Four bought sockets bring power, signals and air into the base of a press tending arm, and this piece carries them and closes the base's rear opening, 200 × 92 mm with R 16 corners. From the opening's centre, the base has M6 threads at (±116, ±58) and (0, ±58) mm and stands on a surface 88 mm below; a foam seal and 3 mm spacers lie between. The socket bodies are 64, 32, 22 and 22 mm across, each with a flange 4 mm wider and 30 mm taller than its body and two M5 screws 18 mm further apart than the body's diameter; a protective earth lead also needs an M6 screw inside, the place is oily and hosed down, and 300 are built a year.

The sockets need threads and a flat face, so I use 6.35 mm S355 plate, laser cut. It gives the M5 screws about seven turns of thread and needs no nuts behind.

All four sockets stand in one row at x = −64, −8, 28 and 58 mm. That leaves at least 4 mm between their flanges and 7.5 mm of steel between the holes, which are 0.5 mm wider than the bodies. The outermost socket screws lie 41 mm from the centre line, inside the opening's 46 mm, so no thread runs into the seal.

The earth thread sits at (86, −8), beside the last socket. Its seat and those of the six fixing screws are masked when the plate is painted, so the plate is bonded to the base through bare metal.

The outline is 256 × 140 mm with R 12 corners. It gives the seal a land of 24 mm or more and ends 18 mm above the standing surface.

CAD program (build123d, mm):

```python
"""Connector plate."""

from build123d import *

CLEARANCE = {3: 3.2, 5: 5.5, 6: 6.6, 8: 9, 10: 11, 12: 13.5, 16: 17.5, 20: 22, 24: 26}
CONNECTOR_PLATE = (256, 140, 12)
SOCKETS = {"Power socket-1": (-64, 64), "Signal socket-1": (-8, 32), "Air socket-1": (28, 22), "Air socket-2": (58, 22)}  # place along x, and the body's diameter
EARTH_AT = (86, -8)


def oblong(size, at=Location()):
    """A rectangle: width, height and, if given, corner radius."""
    with BuildSketch(Plane(at)) as sketch:
        RectangleRounded(*size) if len(size) > 2 else Rectangle(*size)
    return sketch.sketch


def corners(x, y):
    return [(x, y), (-x, y), (-x, -y), (x, -y)]


CONNECTOR_SCREWS = [*corners(116, 58), (0, 58), (0, -58)]


def plate(size, thickness, *holes):
    """A round plate (diameter) or an oblong one (width, height, radius), with sets of holes (diameter, places)."""
    with BuildPart() as piece:
        with BuildSketch():
            add(oblong(size)) if isinstance(size, tuple) else Circle(size / 2)
            for d, places in holes:
                with Locations(*places):
                    RectangleRounded(*d, mode=Mode.SUBTRACT) if isinstance(d, tuple) else Circle(d / 2, mode=Mode.SUBTRACT)
        extrude(amount=thickness)
    return piece.part


SOCKET_SCREWS = [(x, side * (d / 2 + 9)) for x, d in SOCKETS.values() for side in (1, -1)]
CONNECTOR_SHEET = 6.35

result = plate(CONNECTOR_PLATE, CONNECTOR_SHEET, (CLEARANCE[6], CONNECTOR_SCREWS), (5, SOCKET_SCREWS), (6, [EARTH_AT]), *[(d + 0.5, [(x, 0)]) for x, d in SOCKETS.values()])
```
